- Houses a quarter-turn plug between a filter cup above and a vacuum header below. At 0° the cup breathes air, at 45° all is shut, at 90° the cup opens to the header.
- Datum: where the ports meet; x along the plug, handle toward -x.
- Cup: Rp1/4, foot at +14 mm. Header: Rp1/4, face at -15.8 mm. Both made up 9 mm.
- Plug in PTFE sleeve: 1:6 cone, 12.5 mm across at x = 0, narrowing toward +x, ending at 3.6. Its 3 mm T bore at 0° points up and to both sides.
- Stop pin: 3 mm, at x = -11.5, reaching 8.8 mm from the axis; up at 0°, sideways at 90°. It may bring 2 N m.
- Washer, 14.6 mm, turns with the plug under up to 25 N. Its underside is at x = 4.9, with four 8° pips, 0.4 mm high, at 6.7 mm radius that should click in at 45°.
- Acidified filtrate, 121 °C steam.
- 3,000 a year.

Two necks, a plug boss and a vent lie on three axes. Cutting that from bar wastes most of it, so at 3,000 a year the body is investment cast in 316-grade steel and then machined at its working faces.

The block is 17 mm square and 20 mm high, with flats for a thin spanner. Both necks carry R1/4 taper threads and end in 10 mm funnels, joined to 3 mm ports. On the 12.5 mm cone these ports leave a 1.9 mm land at 45°. The vent opens on one side; the opposite side stays blank.

The seat is bored right through, from 14 mm to 11.75 mm. Behind it a 15 mm recess holds the washer, leaving 1 mm of wall at the sides, which carries no vacuum. The 2.5 mm radius of the block's other upright edges would thin this wall to nothing 0.5 mm short of the mouth, and the bore would break out there with sharp edges. So the two upright edges beside the recess have a 0.5 mm radius, which keeps 0.5 mm of wall at the mouth. The block's top and bottom edges are rounded to 0.4 mm, small enough to run round these corners. Four 3 mm drill-point dimples in its floor make the click.

A quarter of the boss is cut away, with both faces 1.5 mm off centre, so the 3 mm pin stops exactly at 0° and 90°. At 2 N m it presses with about 260 N.

CAD program (CadQuery, mm):

```python
"""Valve body."""

import math
import cadquery as cq

AXIS_Z = 25  # header above the bench
VALVE_Z = 54
RIM_Z = 137
DRILL_POINT = 118
DRILL_SLOPE = 1 / math.tan(math.radians(DRILL_POINT / 2))
PIPE_D = 13.157
PIPE_GAUGE = 6
PIPE_TAPER = 1 / 16
PIPE_FITTING, PIPE_CHAMFER = 3.7, 1  # male thread beyond the gauge plane, and its lead-in
PIPE_L = PIPE_GAUGE + PIPE_FITTING
ENGAGED = 9  # made up with a spanner, two turns past the gauge plane
TUBE_D = 30
SPOT_DEPTH = 1.8
PORT_Z = TUBE_D / 2 - SPOT_DEPTH
CUP_H = 69
CUP_Z = RIM_Z - CUP_H
BODY_W, BODY_H = 17, 20  # a thin spanner takes it under the vent
BODY_MOUTH_R = 0.5  # upright edges beside the recess, to keep its wall up to the mouth; more than BODY_EDGE
BODY_R, BODY_EDGE = 2.5, 0.4
NECK_SINK = 10  # funnel in each neck
BOSS_D, BOSS_X = 16.5, -13
VENT_D, VENT_L, VENT_SINK = 11, 1.5, 6
PORT_D = 3
CONE_D, CONE_TAPER, SEAT_MOUTH = 12.5, 1 / 6, 14  # at the ports; bore of the boss
RECESS_D, RECESS_X = 15, 4.5  # takes washer and spring
NOTCH_X = -BODY_W / 2  # floor of the stop notch
SHUT = 45
NECK_UP, NECK_DOWN = CUP_Z + ENGAGED - VALVE_Z, VALVE_Z - (AXIS_Z + PORT_Z - ENGAGED)
PIN_D = 3
PIPS = 4
PIP_R = 6.7
DIMPLE_D = 3  # a drill's point


def seat_r(x):
    """Radius of the valve's seat along its axis."""
    return (CONE_D - CONE_TAPER * x) / 2


def seat_x(d):
    """Where the seat has that diameter."""
    return (CONE_D - d) / CONE_TAPER


def crest_d(d, beyond=PIPE_FITTING):
    """The 1:16 cone that a male pipe thread is cut on, so far beyond its gauge plane."""
    return d + PIPE_TAPER * beyond


def male_thread(d, gauge):
    """Outline as (radius, distance from the end). Beyond the gauge plane, where it beds into the port, the cone is drawn plain."""
    lead, length = crest_d(d, PIPE_CHAMFER - gauge) / 2, gauge + PIPE_FITTING
    return [(lead - PIPE_CHAMFER, 0), (lead, PIPE_CHAMFER), (d / 2, gauge), (d / 2, length), (crest_d(d) / 2, length)]


def make_valve_casting(stock=0):
    """The outside of the valve body; the foundry adds machining stock."""
    block = (
        cq.Workplane("XY")
        .box(BODY_W, BODY_W, BODY_H)
        .edges("|Z and <X").fillet(BODY_R)
        .edges("|Z and >X").fillet(BODY_MOUTH_R)
        .faces("|Z").edges().fillet(BODY_EDGE)
    )
    necks = (
        cq.Workplane("XY", origin=(0, 0, -NECK_DOWN - stock))
        .circle(crest_d(PIPE_D) / 2 + stock)
        .extrude(NECK_UP + NECK_DOWN + 2 * stock)
    )
    boss = cq.Workplane("YZ").circle(BOSS_D / 2).extrude(BOSS_X - stock)
    vent = cq.Workplane("XZ").circle(VENT_D / 2).extrude(BODY_W / 2 + VENT_L)
    return block.union(necks).union(boss).union(vent)


body = make_valve_casting()

# taper threads and ports to the cup and the header, and the vent
for way, neck, end in (1, NECK_UP, ">Z"), (-1, NECK_DOWN, "<Z"):
    outline = [*male_thread(PIPE_D, PIPE_GAUGE), (PIPE_D, PIPE_L), (PIPE_D, 0)]
    thread = (
        cq.Workplane("XZ")
        .polyline([(r, way * (neck - z)) for r, z in outline])
        .close()
        .revolve(360, (0, 0, 0), (0, 1, 0))
    )
    body = (
        body.cut(thread)
        .faces(end).workplane(origin=(0, 0, 0))
        .cskHole(PORT_D, NECK_SINK, 90, depth=neck)
    )
body = (
    body.faces("<Y").workplane(origin=(0, 0, 0))
    .cskHole(PORT_D, VENT_SINK, 90, depth=BODY_W / 2)
)

# seat and spring recess
seat = (
    cq.Workplane("XY")
    .polyline([
        (BOSS_X, 0), (BODY_W / 2, 0), (BODY_W / 2, RECESS_D / 2), (RECESS_X, RECESS_D / 2), (RECESS_X, seat_r(RECESS_X)),
        (seat_x(SEAT_MOUTH), SEAT_MOUTH / 2), (BOSS_X, SEAT_MOUTH / 2),
    ])
    .close()
    .revolve(360, (0, 0, 0), (1, 0, 0))
)
body = body.cut(seat)

# dimples for the click
drill = (
    cq.Workplane("XY")
    .polyline([
        (RECESS_X - DIMPLE_D / 2 * DRILL_SLOPE, 0), (RECESS_X, DIMPLE_D / 2),
        (RECESS_X + BODY_W, DIMPLE_D / 2), (RECESS_X + BODY_W, 0),
    ])
    .close()
    .revolve(360, (0, 0, 0), (1, 0, 0))
    .translate((0, PIP_R, 0))
)
for i in range(PIPS):
    body = body.cut(drill.rotate((0, 0, 0), (1, 0, 0), SHUT + i * 360 / PIPS))

# the notch's ends stop the pin a quarter turn apart
notch = (
    cq.Workplane("XY")
    .box(BOSS_D, BOSS_D, BOSS_D, centered=False)
    .translate((NOTCH_X - BOSS_D, -PIN_D / 2, -PIN_D / 2))
)
result = body.cut(notch)
```
